Between the copper and the steel of each stator slot in a 325 V motor goes an electrical lining, which has to stand 155 °C and the pull of wire being wound against it. Measured from the motor's axis along the centreline of either neighbouring tooth (7.5 mm wide, 30 degrees apart), the slot runs from the tooth's shoe at 28.2 mm to the yoke at 41.2 mm, with 0.5 mm corners, a 3 mm mouth and a length of 80 mm. The winding needle needs a 2.4 mm lane through the mouth, and at each end of the stack the wire crosses the tooth on a saddle 3.5 mm high whose edges are rounded by 1 mm; 12,000 linings a year.

A thin lining leaves the slot to the copper, so this is 0.25 mm PPSU film, which keeps its shape at 155 °C. It is cut by laser and folded hot over a form; at 12,000 a year that needs no die, and a change of slot costs only a new cutting file and form.

The film follows the whole slot and turns in behind both shoes. Its lips reach 0.3 mm past the steel tips, so the wire meets film and not a sheared edge as it enters, and 2.4 mm stays open between them.

It is 85 mm long and stands 2.5 mm out at each end. That is where the saddle's rounding begins, so the film covers the straight side and doesn't get in the way of the wire as it bends over. Outer fold radii of 0.55 mm suit the slot's corners.

CAD program (CadQuery, mm):

```python
"""Slot liner."""

from math import cos, radians, sin, tan
import cadquery as cq

SLOTS = 12
STACK_L = 80
TOOTH_W = 7.5
SHOE_X = 28.2
YOKE_X = 41.2
NEEDLE_LANE = 2.4                             # stays free from the mouth to the slot's floor, for a needle 2 wide
LINER_T, LINER_OVER, LINER_CORNER = 0.25, 2.5, 0.55
HALF_SLOT = 180 / SLOTS


def polar(r, angle):
    return r * cos(radians(angle)), r * sin(radians(angle))


def turned(point, angle):
    (x, y), (c, s) = point, polar(1, angle)
    return x * c - y * s, x * s + y * c


def slot_wall(mouth, inset=0):
    """One slot about +x, from the back of one tooth's shoe round to the next, open by mouth between them.

    The wall moves into the slot by inset.
    """
    lip_y = SHOE_X * tan(radians(HALF_SLOT)) - mouth / 2 / cos(radians(HALF_SLOT))
    shoe_x, yoke_x, tooth_y = SHOE_X + inset, YOKE_X - inset, TOOTH_W / 2 + inset
    half = [turned(p, -HALF_SLOT) for p in ((shoe_x, lip_y), (shoe_x, tooth_y), (yoke_x, tooth_y))]
    return [*half, (yoke_x / cos(radians(HALF_SLOT)), 0), *((x, -y) for x, y in reversed(half))]


# Folded film; it stands 2.5 out of each end of the slot, and its lips reach past the shoes' tips
liner_l = STACK_L + 2 * LINER_OVER
outside = slot_wall(NEEDLE_LANE)
inside = slot_wall(NEEDLE_LANE, LINER_T)
liner = cq.Workplane("XY").polyline([*outside, *reversed(inside)]).close().extrude(liner_l)

for wall, radius in ((outside, LINER_CORNER), (inside, LINER_CORNER - LINER_T)):
    folds = [
        liner.edges("|Z").edges(cq.selectors.NearestToPointSelector((x, y, liner_l / 2))).val()
        for x, y in wall[1:-1]
    ]
    liner = liner.newObject(folds).fillet(radius)

result = liner
```
